Four leads pass through the middle of a robot's roll gearing. They have to be kept from the spinning gear and from its grease.

Datum: the rear face of the fixed gear case; lengths run forward.
- Seat in the case: 28 bore from 3 to 18, behind a recess 34.4 across and 3 deep.
- An M4 screw at radius 21.5, with a 12 mm washer, can hold the part in.
- A gear with a 30 bore spins round it at up to 3920 rpm.
- A lip seal for a 28 shaft, at 101 to 108, turns with the forearm: 200° each way, 470°/s.
- The forearm's hub, bored 32, ends at 145.
- Leads: two of 6 and two of 5. Their plugs, 15.5 across, go through one at a time.
- The part is pushed in from the rear.
- 400 pieces yearly.

Leads rub on the inside, and a slow seal runs on the outside at about 0.1 m/s. Acetal suits both, and a turned tube gives both surfaces.

The bore follows from the last plug, which must pass beside three leads already in place: 15.5 + 6 = 21.5, so it is 23. The outside is 28.08 up to 18, where the seat ends: a light press in the 28 bore. From 18 forward the shank is turned down to 27.95. A shank of 28.08 up to the taper is 0.08 over the most that the seal's shaft may have (28 h11), and its seal track is dragged through the tight seat, which can score it and let grease past. At 27.95 the track passes the seat with 0.05 to spare. The wall is 2.5 mm, and about 1 mm of air remains to the spinning gear.

The sleeve is 150 mm long. It runs past the end of the hub by 5 mm, so the leads don't touch the hub's edge. The last 5 mm taper from 28 to 25 and open the seal's lip as the sleeve is pushed through.

At the rear a 34 collar, 3 mm thick, sinks flush into its recess, where the screw's washer overlaps it. The long shank is turned against the tailstock.

The model, in CadQuery:

```python
"""Cable sleeve."""

import cadquery as cq

FORE_X = 269
MOTOR4_X = 110
SLEEVE_D = 28
SLEEVE_BORE = 23
SLEEVE_COLLAR = (34, 3)
SLEEVE_L = FORE_X - MOTOR4_X - 9

edge = 0.5
collar_r, collar_z = SLEEVE_COLLAR[0] / 2, SLEEVE_COLLAR[1]
press_r = (SLEEVE_D + 0.08) / 2
seal_r = (SLEEVE_D - 0.05) / 2
bore_r = SLEEVE_BORE / 2

# pressed into the case up to 18, then h11 for the seal; its end leads into the seal
profile = [
    (bore_r + edge, 0),
    (collar_r - edge, 0),
    (collar_r, edge),
    (collar_r, collar_z - edge),
    (collar_r - edge, collar_z),
    (press_r, collar_z),
    (press_r, 18),
    (seal_r, 18),
    (seal_r, SLEEVE_L - 5),
    ((SLEEVE_D - 3) / 2, SLEEVE_L),
    (bore_r + edge, SLEEVE_L),
    (bore_r, SLEEVE_L - edge),
    (bore_r, edge),
]

result = cq.Workplane("XZ").polyline(profile).close().revolve(360, (0, 0, 0), (0, 1, 0))
```
